- Covers a stepper motor's opening and lets its heat out. One design should fit two places in the machine.
- Datum: centre of the opening; A and B are the two directions across it.
- Place 1, the back of a beam: opening 61 (A) x 69 (B). The beam's face is 75 high along A.
- Place 2, under the floor: opening 66 (A) x 61 (B). There is 19 mm to the bench.
- In both places: M3 threads at A ±18, B ±41.
- No load but its own weight and a stray hand; 24 V parts lie behind it.
- Taken off when a motor is changed.
- 600 a year, two to a machine.

One flat plate covers both openings if it is sized for the larger dimension each way. At 71 x 92 mm it overlaps by at least 2.5 mm along A and 11.5 mm along B, and it stays 2 mm inside each edge of the beam's face.

I cut it by laser from 2 mm 5052 sheet, with no bends, then tumble and anodise it. Under the floor it takes only 2 mm and the screw heads from the 19 mm of height.

Seven slots of 44 x 4 mm open about 1,200 mm² for warm air. At 4 mm wide they keep fingers off the parts behind. They end well short of the four 3.4 mm screw holes, so the rim stays whole.

The model, in build123d:

```python
"""Motor lid."""

from build123d import *

SHEET = 2
LID = (71, 92)
LID_HOLES = (36, 82)
SIDES = (-1, 1)
CLEAR = {3: 3.4, 4: 4.5, 5: 5.5, 6: 6.6, 8: 9}


def grid(pitch, at=(0, 0)):
    """The corners of a rectangular hole pattern; two holes if one pitch is 0."""
    return sorted({(at[0] + i * pitch[0] / 2, at[1] + j * pitch[1] / 2) for i in SIDES for j in SIDES})


with BuildPart() as lid:
    with BuildSketch():
        RectangleRounded(*LID, 4)
        with GridLocations(0, 8, 1, 7):
            SlotOverall(44, 4, mode=Mode.SUBTRACT)
        with Locations(*grid(LID_HOLES)):
            Circle(CLEAR[3] / 2, mode=Mode.SUBTRACT)
    extrude(amount=SHEET)

result = lid.part
```
